This plate joins one front wheel, the mast and the frame of a 1.6 t forklift. We need 300 a year. Positions are (y forward, z up) from the ground under the axle.

- Drive unit: a 160 mm nose at (0, 228.5), held by eight M10 on a radius of 91, the first 22.5° above level and the others every 45° from it. The wheel puts 21 kN on it, 100 mm outboard.
- Mast pivot: a 55 mm bush at (172, 228.5), pushed rearward with up to 61 kN and down with up to 22 kN. The mast must lift away forwards. A cap closes the bush with M12 screws 46 above and below it.
- Frame: a wall at y = −440, a floor at z = 109.5 as far as y = −215.
- Tilt anchor: welded inside at y = −440 to −415, z = 325 to 445; it pulls forward with up to 61 kN.
- Driver's floor: on top at z = 491.7, M8 at y = −60 and −390.
- Oil filter: M8 at (−405, 375) and (−355, 375).

Cables and 26 mm hoses must cross behind the drive unit. Across the truck there is room from x = 340 to 370.

One thick plate takes wheel and mast loads straight into the frame. I use S355, 25.4 mm thick. At 61 kN the bush's seat then bears 61,000 / (55 × 25.4) = 44 MPa, and the M12 cap screws fit in the front edge with 6.7 mm of steel on either side.

The front edge runs through the pivot's centre, so the seat is a half bore and the mast comes off forwards. The rearward 61 kN pushes into the solid half, not against the cap. Between the two bores 64 mm of plate remains.

The outline is plasma-cut, with a window of 130 × 180 behind the drive unit for cables and hoses. Cutting alone is too rough for the seats. The 160 and 55 bores and the front edge, on which the cap sits, are therefore machined in one set-up, which fixes wheel and mast to each other. The plasma leaves 3 mm on that edge for milling. The cap screws are tapped 24 deep and the floor screws 14 deep into the edges.

CAD program (CadQuery, mm):

```python
"""Axle plate, the same for the truck's left and right side.

It is drawn lying flat: x is the brief's y (forward) and y the brief's z (up), both from the ground under the axle; z is the plate's thickness.
"""

import cadquery as cq

T6 = 6.35
T10 = 9.53
T25 = 25.4
EDGE_BREAK = 0.3  # on the cut and sawn edges that a hand meets
PITCH = {3: 0.5, 4: 0.7, 5: 0.8, 6: 1, 8: 1.25, 10: 1.5, 12: 1.75, 14: 2, 16: 2, 24: 3}
CLEAR = {3: 3.4, 4: 4.5, 5: 5.5, 6: 6.6, 8: 9, 10: 11, 12: 13.5, 14: 15.5, 16: 17.5, 24: 26}
AXLE_Z = 228.5
FENDER_TOP = 498
BELLY_Z = 100
DECK_Z = BELLY_Z + T10
FLOOR_Z = FENDER_TOP - T6
FRONT_WALL_Y = -440
PIVOT_Y = 172
PIVOT_BUSH_D = 55
CAP_SCREW_Z = 46
FLOOR_SCREW_Y = (-60, -390)
NOSE_D = 160
UNIT_BOLT_R, UNIT_BOLT_START = 91, 22.5
FILTER_SCREWS = [(-405, 375), (-355, 375)]
RIGHT = (1, 0, 0)
FRONT = (0, 1, 0)
SIDES = (-1, 1)


def holes(d, at):
    """Cylinders through the plate's thickness."""
    return cq.Workplane("XY").pushPoints(at).circle(d / 2).extrude(T25)


def tapped(size, depth, point, way):
    """Blind tapped hole that opens the given way, drilled two pitches deeper than the thread and ending in the drill's point."""
    pitch = PITCH[size]
    d = round(size - pitch + 0.01, 1)
    drilled = depth + 2 * pitch
    axial = cq.Plane(origin=point, xDir=(0, 0, 1), normal=cq.Vector(0, 0, 1).cross(cq.Vector(*way)))
    return (
        cq.Workplane(axial)
        .polyline([
            (0, 0),
            (size / 2, 0),
            (size / 2, -depth),
            (d / 2, -depth),
            (d / 2, -drilled),
            (0, -drilled - 0.3 * d),
        ])
        .close()
        .revolve(360, (0, 0, 0), (0, 1, 0))
    )


part = (
    cq.Workplane("XY")
    .polyline([
        (FRONT_WALL_Y, DECK_Z),
        (115, DECK_Z),
        (PIVOT_Y, 160),
        (PIVOT_Y, 297),
        (110, 345),
        (0, 400),
        (-20, FLOOR_Z),
        (FRONT_WALL_Y, FLOOR_Z),
    ])
    .close()
    .extrude(T25)
)
for u, v, radius in [(115, DECK_Z, 30), (110, 345, 60), (0, 400, 40)]:
    part = part.edges(cq.selectors.NearestToPointSelector((u, v, T25 / 2))).fillet(radius)

# for cables on the left and the filter's hoses on the right
window = (
    cq.Workplane("XY", origin=(-335, 255, 0))
    .rect(130, 180)
    .extrude(T25)
    .edges("|Z")
    .fillet(30)
)
part = part.cut(window)

# Breaks the edges round both faces of the plate
part = part.faces("|Z").edges().chamfer(EDGE_BREAK)

part = part.cut(holes(8, FILTER_SCREWS))
part = part.cut(holes(NOSE_D, [(0, AXLE_Z)]))
part = part.cut(
    cq.Workplane("XY", origin=(0, AXLE_Z, 0))
    .polarArray(UNIT_BOLT_R, UNIT_BOLT_START, 360, 8)
    .circle(CLEAR[10] / 2)
    .extrude(T25)
)
part = part.cut(holes(PIVOT_BUSH_D, [(PIVOT_Y, AXLE_Z)]))
for s in SIDES:
    part = part.cut(tapped(12, 24, (PIVOT_Y, AXLE_Z + s * CAP_SCREW_Z, T25 / 2), RIGHT))
for y in FLOOR_SCREW_Y:
    part = part.cut(tapped(8, 14, (y, FLOOR_Z, T25 / 2), FRONT))

result = part
```
